- The two lifting arms of a loader swing on this pin, which stands still in the hull.
- Datum: the middle of the machine.
- Hull sides: 12 mm plates from 298 to 310 mm on each side, with 35 mm holes.
- The arms' bronze bushes for a 35 mm pin lie from 264 to 297 mm on each side, and need grease at 279 mm.
- A 4 mm keeper plate on each hull side locks the pin. Its straight edge lies 11.5 mm from the pin's axis.
- A track passes 320 mm from the middle, so nothing may stand out near it.
- Load: about 35 kN at each end. The arms swing through 60°.
- M6 grease nipples, 10.5 mm high, are used.
- 40 a year.

One bar through both arms keeps the two bearings in line. At each end the load steps over from bush to hull plate, 25 mm apart: 35 kN × 25 mm = 880 N·m, or about 214 MPa in a 34.75 mm shank, before the small grease holes. Hardened shaft steel takes that and gives the bushes a hard surface.

The pin is 628 mm long and ends flush with the keepers at 314 mm, which leaves 6 mm to the track. Everything else is sunk in. Each nipple sits in a well 18 mm across and 11 mm deep. From there a 5 mm bore leads inward to a 3.5 mm cross hole at 279 mm, in the middle of the bush.

A flat at each end, 11.4 mm from the axis, meets the keeper's edge with 0.1 mm to spare. It stops the pin from turning, and its shoulder stops it from sliding. The cross holes open on the side opposite the flats.

The part in build123d (millimetres):

```python
"""Root pin. Its axis is z, which lies across the machine, with z = 0 in the middle."""

import math
from build123d import *

SIDES = (-1, 1)  # the pin's two ends, along z
GREASE_TAP, GREASE_CROSS = (6, 9), 3.5
HULL_IN, HULL_T = 298, 12
HULL_OUT = HULL_IN + HULL_T
ROOT_PIN = 35
ROOT_BOSS_HALF = 294
ROOT_BUSH_L = 30
PIN_PLAY = 0.25
KEEPER_T = 6
KEEPER_BITE = 6
ROOT_KEEPER_T = 4


def polar(at, length, angle):
    return (at[0] + length * math.cos(math.radians(angle)), at[1] + length * math.sin(math.radians(angle)))


def heading(a, b):
    return math.degrees(math.atan2(b[1] - a[1], b[0] - a[0]))


def tangents(discs):
    """Start, end and heading of the straight from each disc (x, y, r) to the next, anticlockwise."""
    runs = []
    for a, b in zip(discs, discs[1:] + discs[:1]):
        way = heading(a, b) + math.degrees(math.asin((a[2] - b[2]) / math.dist(a[:2], b[:2])))
        runs.append((polar(a, a[2], way - 90), polar(b, b[2], way - 90), way))
    return runs


def wrapped(*discs):
    """The outline drawn taut round discs (x, y, r), anticlockwise: a negative r is a hollow, none a corner."""
    discs = [(*disc, 0)[:3] for disc in discs]
    runs, edges = tangents(discs), []
    for disc, (_, arrives, way_in), (leaves, end, way_out) in zip(discs, runs[-1:] + runs, runs):
        if disc[2]:
            sweep = (way_out - way_in) % 360 if disc[2] > 0 else -((way_in - way_out) % 360)
            edges.append(Edge.make_three_point_arc(arrives, polar(disc, disc[2], way_in + sweep / 2 - 90), leaves))
        edges.append(Edge.make_line(leaves, end))
    return Face(Wire(edges))


def bend_angle(before, at, after):
    return (heading(at, after) - heading(before, at) + 180) % 360 - 180


def outline(*points):
    """A polygon (x, y) whose corners with a third number are rounded to that radius."""
    if sum(a[0] * b[1] - a[1] * b[0] for a, b in zip(points, points[1:] + points[:1])) < 0:
        points = points[::-1]
    discs = []
    for before, at, after in zip(points[-1:] + points, points, points[1:] + points[:1]):
        turn = bend_angle(before, at, after)
        radius = math.copysign((*at, 0)[2], turn)
        discs.append((*polar(at, radius / math.cos(math.radians(turn / 2)), heading(before, at) + turn / 2 + 90), radius))
    return wrapped(*discs)


def turned(*points):
    """Half the section of a round piece, from corners (diameter, z); a third number chamfers the corner."""
    flat, corners = [(p[0] / 2, p[1]) for p in points], []
    for point, before, at, after in zip(points, flat[-1:] + flat, flat, flat[1:] + flat[:1]):
        corners += [polar(at, point[2], heading(at, to)) for to in (before, after)] if len(point) > 2 else [at]
    return Plane.XZ * outline(*corners)


CORE = {6: 5, 8: 6.8, 10: 8.5, 12: 10.2, 16: 14}
ABOVE = (Align.CENTER, Align.CENTER, Align.MIN)


def tapped_end(z, size, deep, drilled):
    """The corners of a tapped hole in the end face at z, from the drill's point to the mouth."""
    return [(0, z - drilled - 0.18 * CORE[size]), (CORE[size], z - drilled), (CORE[size], z - deep), (size, z - deep), (size, z)]


def lengthwise(way, x, y=0, z=0):
    """For a piece whose z points along the pin's x axis (1) or against it (-1), with its y along the pin."""
    return Plane((x, y, z), x_dir=(0, way, 0), z_dir=(way, 0, 0)).location


ROOT_GREASE, NIPPLE_WELL = ROOT_BOSS_HALF - ROOT_BUSH_L / 2, (18, 11)
KEEPER_SLOT = KEEPER_T + 1.2
ROOT_PIN_L = 2 * (HULL_OUT + ROOT_KEEPER_T)
diameter = ROOT_PIN
length = ROOT_PIN_L
slot = HULL_OUT
ends = SIDES
grease = ROOT_GREASE
well = NIPPLE_WELL

half = length / 2
seat, mouth = (half - well[1], [(well[0], half - well[1]), (well[0], half)]) if well else (half, [])
with BuildPart() as pin:
    revolve(turned((0, -half), (diameter - PIN_PLAY, -half, 1.5), (diameter - PIN_PLAY, half, 1.5), (0, half)), Axis.Z)
    for end in ends:
        bore = [(d, end * z) for d, z in (*tapped_end(seat, *GREASE_TAP, seat - grease + 3), *mouth, (0, half))]
        revolve(turned(*bore), Axis.Z, mode=Mode.SUBTRACT)
        with Locations(lengthwise(-1, 0, 0, end * grease)):
            Cylinder(GREASE_CROSS / 2, diameter, align=ABOVE, mode=Mode.SUBTRACT)
        with Locations((diameter / 2, 0, end * (slot + KEEPER_T / 2))):
            Box(2 * KEEPER_BITE + 0.2, diameter, KEEPER_SLOT, mode=Mode.SUBTRACT)

result = pin.part
```
